Background: a robot's gripper clamps stacks of boards. This slide carries its moving jaw along two rails. Datum: ball screw axis and the lower guide blocks' centres; x ahead, y across, z up.

- Guide blocks: four, tops at x −20, centres at y ±41, z 0 and 100, each with M4 threads on a 26 square
- Ball nut: Ø28 body, 33 long, below a Ø48 flange with flats at y ±20 that seats at z 12; four M5 on Ø38, at 45° to the flats. It needs 0.5 sideways play.
- Jaw arms: against faces at y ±58, each with M8 screws at (x, z) (10, 0), (0, 34), (10, 68) and Ø10 pins at (−9, 0), (−9, 68)
- At the top of its travel the slide must pass the drive's nose, 44 square on the screw axis, from z 31 to 75.
- Rubber bumpers, Ø20 at y ±41, meet both ends.
- Clamping force 2,000 N, up to 494 ahead of the screw
- Annual quantity 600

The drive's nose stands in the slide's way, so the slide is a fork. A slot 49 mm wide, open at the top, passes the nose with 2.5 mm on each side, and the jaw gains travel that a closed block would lose. The same slot takes the nut's flange.

Below it a bridge 35 mm thick holds the nut in a Ø29 hole, 1 mm over its body, so that the rails set the screw's line before the nut is tightened. Along y the part as drawn misses the 0.5 mm of play: with 4.5 mm corners the slot's floor is flat only to 24.5 − 4.5 = 20 mm, just where the flange's flats stand, so a nut that shifts sideways rides up a corner and tilts. The corners at the floor must be cut to a radius of 3.5 mm, which leaves the flange 1 mm on each side.

The legs are 33.5 × 40 mm, and M4 screws pass down through the slide into the guide blocks. Clamping at the jaw's tip puts 2,000 × 503/2 = 503 N·m on each side, and the pins, 68 mm apart, take 7.4 kN each. Over 10 mm of pin that is 74 MPa, which 6061-T6 bears.

The part is milled from a block of 40 × 116 × 151 mm and tumbled, and its pin holes are reamed in a jig.

CAD program (build123d, mm):

```python
"""Jaw slide. The brief's datum lies at x 313, y 0, z -318 here; the axes point the same way."""

import math
from typing import NamedTuple
from build123d import *

LEAD = 0.5  # lead-in chamfer
PITCH = {3: 0.5, 4: 0.7, 5: 0.8, 6: 1, 8: 1.25, 10: 1.5, 12: 1.75, 16: 2, 20: 2.5}
CLEAR = {3: 3.4, 4: 4.5, 5: 5.5, 6: 6.6, 8: 9, 10: 11, 12: 13.5, 16: 17.5, 20: 24}
COUNTERBORE = {4: 8, 5: 10, 6: 11, 8: 15, 10: 18, 12: 20, 16: 26, 20: 44}
DRILL_POINT, JIG_POINT = 140, 118
BLOCK_HALF = 58
SCREW_X = 313
RAIL_Y = 41
RAIL_TOP = 293
CARRIAGE_Z = (-341, -190)
BLOCK_Z = (-318, -218)
CARRIAGE_FRONT, NUT_Z, FORK_HALF = 333, -306, 24.5  # the slide is a fork that passes the drive


def point(way, level, at=(0, 0)):
    """A point at a level along an axis; at gives its other two coordinates, in the order x, y, z."""
    rest = list(at)
    rest.insert("XYZ".index(way[1]), level)
    return Vector(*rest)


def face(way, level=0, at=(0, 0)):
    """The plane there that looks along way."""
    return Plane(point(way, level, at), x_dir=(0, 1, 0) if way[1] == "X" else (1, 0, 0), z_dir=point(way, int(way[0] + "1")))


def spot(way, level=0, at=(0, 0)):
    return face(way, level, at).location


def polar(r, angle, about=(0, 0)):
    return about[0] + r * math.cos(math.radians(angle)), about[1] + r * math.sin(math.radians(angle))


def circle(d, count, start=0, about=(0, 0)):
    return [polar(d / 2, start + 360 * k / count, about) for k in range(count)]


def grid(across, up, about=(0, 0)):
    return [(about[0] + a * across / 2, about[1] + b * up / 2) for a, b in ((-1, -1), (1, -1), (1, 1), (-1, 1))]


def spin(points, on=Plane.XY, radius=0, mode=Mode.ADD):
    """Revolves a section of (diameter, height) points about the plane's normal."""
    with BuildSketch(Plane(on.origin, x_dir=on.x_dir, z_dir=-on.y_dir)) as sketch:
        Polygon(*[(d / 2, z) for d, z in points], align=None)
        if radius:
            fillet([v for v in sketch.vertices() if v.X > 1], radius)
    revolve(sketch.sketch, Axis(on.origin, on.z_dir), mode=mode)


class Holes(NamedTuple):
    """Holes for screws of size m (or reamed or drilled to m) in the face that looks along way."""

    kind: str  # "clear", "sunk", "tap", "tap through", "ream" or "drill"
    m: float
    way: str
    level: float
    at: list
    depth: float
    bore: float = 0  # depth of the counterbore
    frame: Location = Location()
    blind: bool = False  # drilled or reamed in a jig, and ends in the metal
    fine: float = 0  # the pitch, if it isn't the coarse one

    @property
    def pitch(self):
        return self.fine or PITCH[self.m]

    @property
    def d(self):
        return CLEAR[self.m] if self.kind in ("clear", "sunk") else round(self.m - self.pitch + 0.01, 1) if "tap" in self.kind else self.m - 0.2 * (self.kind == "ream")

    @property
    def drilled(self):
        return self.depth + (2.5 * self.pitch if self.kind == "tap" else 1.5 if self.kind == "ream" and not self.blind else 0)

    def places(self):
        return [self.frame * spot(self.way, self.level, p) for p in self.at]

    def solids(self):
        sized = [(self.m, 0), (self.m, -self.depth), (self.d, -self.depth)]
        mouth = {"sunk": [(2.24 * self.m, 0), (self.d, self.d / 2 - 1.12 * self.m)], "tap": sized, "ream": sized}
        d = self.m if self.kind == "tap through" else self.d
        wall = [(COUNTERBORE[self.m], 0), (COUNTERBORE[self.m], -self.bore), (d, -self.bore)] if self.bore else mouth.get(self.kind, [(d, 0)])
        tip = d / 2 / math.tan(math.radians((JIG_POINT if self.blind else DRILL_POINT) / 2))
        with BuildPart() as hole:
            spin(dict.fromkeys([(0, 0), *wall, (d, -self.drilled), (0, -self.drilled - tip)]))
        return [place * hole.part for place in self.places()]

    def threads(self):
        return [{"male": False, "d": self.m, "pitch": self.pitch, "from": list(p.position), "to": list((p * Pos(0, 0, -self.depth)).position)} for p in self.places()]


class Seat(NamedTuple):
    """A round face or bore, cut from top down to level. With fits, it has a lead-in."""

    way: str
    level: float
    top: float
    d: float
    at: tuple = (0, 0)
    fits: bool = False
    spigot: float = 0  # the diameter that is left standing
    frame: Location = Location()

    def places(self):
        return [self.frame * spot(self.way, self.level, self.at)]

    def solids(self):
        high = abs(self.top - self.level)
        wall = lambda d, lead: [(d, 0), (d, high - LEAD), (d + 2 * LEAD * lead, high)] if lead else [(d, 0), (d, high)]
        with BuildPart() as room:
            spin(wall(self.d, self.fits and not self.spigot) + wall(self.spigot, -(self.fits and self.spigot > 0))[::-1])
        return [self.places()[0] * room.part]


class Flat(NamedTuple):
    """A milled face, pocket, window or keyway over the box (u0, v0, u1, v1), cut from top down to level."""

    way: str
    level: float
    top: float
    box: tuple
    radius: float = 12
    frame: Location = Location()

    def places(self):
        return [self.frame * spot(self.way, self.level)]

    def solids(self):
        u0, v0, u1, v1 = self.box
        with BuildPart() as room:
            with BuildSketch(face(self.way, self.level, ((u0 + u1) / 2, (v0 + v1) / 2))):
                if u1 - u0 == 2 * self.radius:
                    SlotOverall(v1 - v0, u1 - u0, rotation=90)
                else:
                    RectangleRounded(u1 - u0, v1 - v0, self.radius)
            extrude(amount=abs(self.top - self.level))
        return [self.frame * room.part]


def machine(cuts):
    """Takes the named features off the piece that is being built."""
    for cut in cuts.values():
        add(cut.solids(), mode=Mode.SUBTRACT, clean=False)


SIDES = (("near", "-Y", -1), ("far", "+Y", 1))
NUT_D = 28
ALIGN_ROOM = 1
TINE_BOLTS, TINE_PINS = [(323, 250), (313, 284), (323, 318)], [(304, 250), (304, 318)]  # the dowels take the grip's moment
NUT_BOLTS = circle(38, 4, 45, (SCREW_X, 0))
CARRIAGE = ((RAIL_TOP, -BLOCK_HALF, CARRIAGE_Z[0]), (CARRIAGE_FRONT, BLOCK_HALF, CARRIAGE_Z[1]))
CARRIAGE_CUTS = {
    **{name: Flat("+X", RAIL_TOP - 1, CARRIAGE_FRONT, (-FORK_HALF, NUT_Z, FORK_HALF, top), radius) for name, top, radius in (("fork", CARRIAGE_Z[1] + 20, 12), ("fork corners", NUT_Z + 20, 4.5))},
    "block screws": Holes("clear", 4, "+X", CARRIAGE_FRONT, [p for y in (-RAIL_Y, RAIL_Y) for z in BLOCK_Z for p in grid(26, 26, (y, z))], CARRIAGE_FRONT - RAIL_TOP),
    "nut hole": Seat("-Z", NUT_Z + 1, CARRIAGE_Z[0], NUT_D + ALIGN_ROOM, (SCREW_X, 0), fits=True),
    "nut threads": Holes("tap", 5, "+Z", NUT_Z, NUT_BOLTS, 13),
    **{f"{name} tine threads": Holes("tap", 8, way, side * BLOCK_HALF, [(x, -z) for x, z in TINE_BOLTS], 16) for name, way, side in SIDES},
    **{f"{name} pin holes": Holes("ream", 10, way, side * BLOCK_HALF, [(x, -z) for x, z in TINE_PINS], 11, blind=True) for name, way, side in SIDES},
}
box = CARRIAGE
cuts = CARRIAGE_CUTS

with BuildPart() as block:
    with Locations(box[0]):
        Box(*(b - a for a, b in zip(*box)), align=Align.MIN)
    machine(cuts)

result = block.part
```
